A laser's tubular forearm, 120 mm in diameter, has two service windows in its left side, which must be shut against stray light whenever the laser runs. Along the tube from the elbow's axis, the windows span 215 to 530 mm and 560 to 790 mm. Both are 62 mm high and centred on the side.

Between them, at 545 mm, an inductive safety switch sits 0.5 mm below the tube's surface and must sense that the windows are closed. At 750 mm the welder needs an emergency stop with a 16 mm barrel, whose body reaches into the tube. A collar ends at 108 mm, and a flange of 125 mm diameter begins at 880 mm. The tube's wall is 4 mm aluminium. Make 60 a year.

Light must not find a straight way out, so the cover follows the tube closely and laps well past the windows. I roll it from 2 mm 5052 sheet to a 60 mm inner radius. It spans 96° of the tube, which leaves about 18 mm of lap above and below each window. At 124 mm outside it lies just below the flange.

It is a single piece from 109 to 879 mm, so one switch proves both windows shut. Being metal, it can be sensed inductively.

Seven M4 screws hold it: three pairs within the laps, and one at the rear end, where there is no window. The tube's 4 mm wall takes their threads. A 16.2 mm hole at 750 mm takes the stop, and the curve stiffens the sheet when someone hits the button. The blank is about 102 mm wide, and all holes are drilled after rolling.

CAD program (FreeCAD, mm):

```python
"""Stop cover."""

import FreeCAD as App
import Part
from FreeCAD import Vector
from math import cos, radians, sin

SKIN = 2
COLLAR_TO = 108
BEAM_R = 60
BEAM_TO = 880
COVER_HALF, COVER_SCREWS, COVER_SCREW_AT, COVER_END_SCREW = 48, (227, 500, 773), 41, 165
ARM_STOP_X = 750
THREAD = {3: (0.5, 3.4, 5.5, 6.5), 4: (0.7, 4.5, 7, 8), 5: (0.8, 5.5, 8.5, 10), 6: (1, 6.6, 10, 11), 8: (1.25, 9, 13, 15), 10: (1.5, 11, 16, 18), 12: (1.75, 13.5, 18, 20)}
X = Vector(1, 0, 0)
Y = Vector(0, 1, 0)


def polar(r, angle):
    return (r * cos(radians(angle)), r * sin(radians(angle)))


def drilled(point, along, d, depth):
    return Part.makeCylinder(d / 2, depth, point, along)


def cleared(point, along, m, depth):
    return drilled(point, along, THREAD[m][1], depth)


def radial_places(x, r, angles):
    """Places round the beam axis, each a point and its outward direction."""
    return [(Vector(x, *polar(r, a)), Vector(0, *polar(1, a))) for a in angles]


def cover_screws(r):
    return [place for x in COVER_SCREWS for place in radial_places(x, r, (-COVER_SCREW_AT, COVER_SCREW_AT))] + radial_places(COVER_END_SCREW, r, [0])


def cover_shell():
    angles = (-COVER_HALF, 0, COVER_HALF)
    outer = [Vector(COLLAR_TO + 1, *polar(BEAM_R + SKIN, a)) for a in angles]
    inner = [Vector(COLLAR_TO + 1, *polar(BEAM_R, a)) for a in angles]
    section = Part.Wire([
        Part.Arc(*outer).toShape(),
        Part.LineSegment(outer[2], inner[2]).toShape(),
        Part.Arc(*reversed(inner)).toShape(),
        Part.LineSegment(inner[0], outer[0]).toShape(),
    ])
    shell = Part.Face(section).extrude(X * (BEAM_TO - COLLAR_TO - 2))
    return shell.cut([cleared(point, -outward, 4, SKIN + 0.5) for point, outward in cover_screws(BEAM_R + SKIN)])


part = cover_shell()
part = part.cut(drilled(Vector(ARM_STOP_X, BEAM_R + SKIN, 0), -Y, 16.2, SKIN + 1))

result = part
Part.show(result)
```
